- Closes a robot's upper arm from below. The forearm turns endlessly right under it.
- Datum: the elbow axis, y toward the tower, z = 0 on top of the elbow bearing.
- The arm's underside is at z = -7, with M3 threads at (±29, 150) and (±29, 215); its elbow end is a drum of 74 mm diameter. A pulley hub at (0, 200) reaches z = -7.3.
- The carriage's brackets hold the arm's root: from y = 244 toward the tower, down to z = -35, 58 mm wide overall.
- The forearm sweeps a radius of 232.5 mm, up to z = -21.
- At the lift's lowest point a fixed plate nest comes up to z = -50.5, and a 14.4 mm plate standing in it to z = -40.6.
- The hood above is 74 mm wide at the elbow and 120 mm at y = 284, where it ends. Each side is one arc, tangent to the elbow's round, which it leaves 11.5° outward on the -x side and 0.5° on the +x side; the rear corners have a radius of 9 mm. Its edge runs from z = -8.5 at y = 15 to -4.5 at y = 120 and -3.5 at the root.
- Carries no load. Spills, 70% ethanol, 15 to 40 °C. 200 a year.

Two depths are needed: shallow where the forearm passes, deep where the carriage's brackets hang. A cast polyurethane shell of 2.5 mm, painted, follows both in one piece.

Out to a radius of 235 mm the floor lies between z = -14 and -11, at least 7 mm above the forearm. At z = -11 the inside still clears the pulley hub by 1.2 mm.

Beyond 235 mm it drops to z = -38.5. The step is an arc round the elbow axis, so the forearm's end passes it with an even 2.5 mm. At the lift's lowest point there are only 5.6 mm between the brackets and a 14.4 mm plate in the nest. The skin takes 2.5 mm of them; 1 mm is left under the brackets, which don't move against it, and 2.1 mm above the plate. A roomier floor at z = -45 would come down 4.4 mm too far on that plate. While a higher one stands there, or one made higher by its lid, the control must keep the lift above its lowest point by at least the whole height less 14.4 mm, which leaves the same 2.1 mm of air.

The front is cut round the elbow drum with 0.5 mm of air. The rear wall has a 60 mm opening for the carriage. The upper edge follows the hood's at 0.3 mm, so the two never press on each other.

Four M3 screws from below pull short bosses against the arm's underside, with their heads sunk.

The part in OpenSCAD (millimetres):

```openscad
// Belly.

$fn = 96;

SKIN = 2.5;
ARM_L = 280;
ARM_Z = -7;
ELBOW_D = 74;
HOOD_L = 284;
HOOD_W = 120;
HOOD_FLARE = [11.5, 0.5];
HOOD_NOTCH = 15;
HOOD_SEAM = [[HOOD_NOTCH, -8.5], [120, -4.5], [HOOD_L + 1, -3.5]];
BELLY_Z = -11;
BULGE_R = 235;
BULGE_Z = -38.5;  // between the carriage's brackets and a plate in the nest
ARM_BOSSES = [for (y = [150, 215], s = [1, -1]) [s * 29, y]];
SCREW_CLEARANCE = 3.4;
SCREW_HEAD_D = 2.24 * 3;
eps = 0.01;

function polar(r, angle) = [r * cos(angle), r * sin(angle)];

// Points after p on the arc that leaves p at the angle heading and ends in q.
function tangent_arc(p, heading, q, n = 48) =
    let (chord = q - p, bend = atan2(chord[1], chord[0]) - heading)
    [for (i = [1:n]) p + polar(norm(chord) * sin(bend * i / n) / sin(bend), heading + bend * i / n)];

// All between a line of [y, z] points, lifted by rise, and the height z.
module beyond(line, z, rise = 0) {
    rotate([90, 0, 90])
        linear_extrude(160, center = true)
            polygon(concat(
                [for (p = line) [p[0], p[1] + rise]],
                [[line[len(line) - 1][0], z], [line[0][0], z]]
            ));
}

module hood_plan(inset = 0) {
    r = ELBOW_D / 2 - inset;
    half = HOOD_W / 2 - inset;
    length = HOOD_L - inset;
    corner = 9 - inset;
    start = 180 + HOOD_FLARE[0];
    end = 360 - HOOD_FLARE[1];
    nose = [for (i = [0:96]) polar(r, start + (end - start) * i / 96)];
    right = tangent_arc(polar(r, end), 90 - HOOD_FLARE[1], [half, length]);
    left = tangent_arc(polar(r, start), 90 + HOOD_FLARE[0], [-half, length]);
    offset(r = corner)
        offset(delta = -corner)
            polygon(concat(nose, right, [for (i = [len(left) - 1:-1:0]) left[i]]));
}

module belly_body(inset = 0) {
    difference() {
        translate([0, 0, BULGE_Z + inset])
            linear_extrude(-BULGE_Z)
                hood_plan(inset);
        difference() {
            translate([0, 0, BULGE_Z - 1])
                cylinder(h = 1 - BULGE_Z, r = BULGE_R + inset, $fn = 720);
            beyond([[-50, -14], [HOOD_NOTCH, -14], [60, -12], [120, BELLY_Z], [HOOD_L, BELLY_Z]], 10, inset);
        }
    }
}

module belly_screw_hole() {
    hole = SCREW_CLEARANCE / 2;
    head = SCREW_HEAD_D / 2;
    rotate_extrude()
        polygon([
            [0, BELLY_Z - 1],
            [head, BELLY_Z - 1],
            [head, BELLY_Z],
            [hole, BELLY_Z + head - hole],
            [hole, ARM_Z + eps],
            [0, ARM_Z + eps]
        ]);
}

module belly() {
    difference() {
        belly_body();
        difference() {
            belly_body(SKIN);
            for (p = ARM_BOSSES)
                translate([p[0], p[1], -20])
                    cylinder(h = ARM_Z + 20, d = 10);
        }
        beyond(concat([[-50, -30], [HOOD_NOTCH, -30]], HOOD_SEAM), 10, -0.3);
        translate([0, 0, -30])
            cylinder(h = 30, d = ELBOW_D + 1, $fn = 192);
        translate([-30, ARM_L - 2, BULGE_Z + SKIN])
            cube([60, HOOD_L + 1 - (ARM_L - 2), -BULGE_Z - SKIN]);
        for (p = ARM_BOSSES)
            translate(p)
                belly_screw_hole();
    }
}

belly();
```
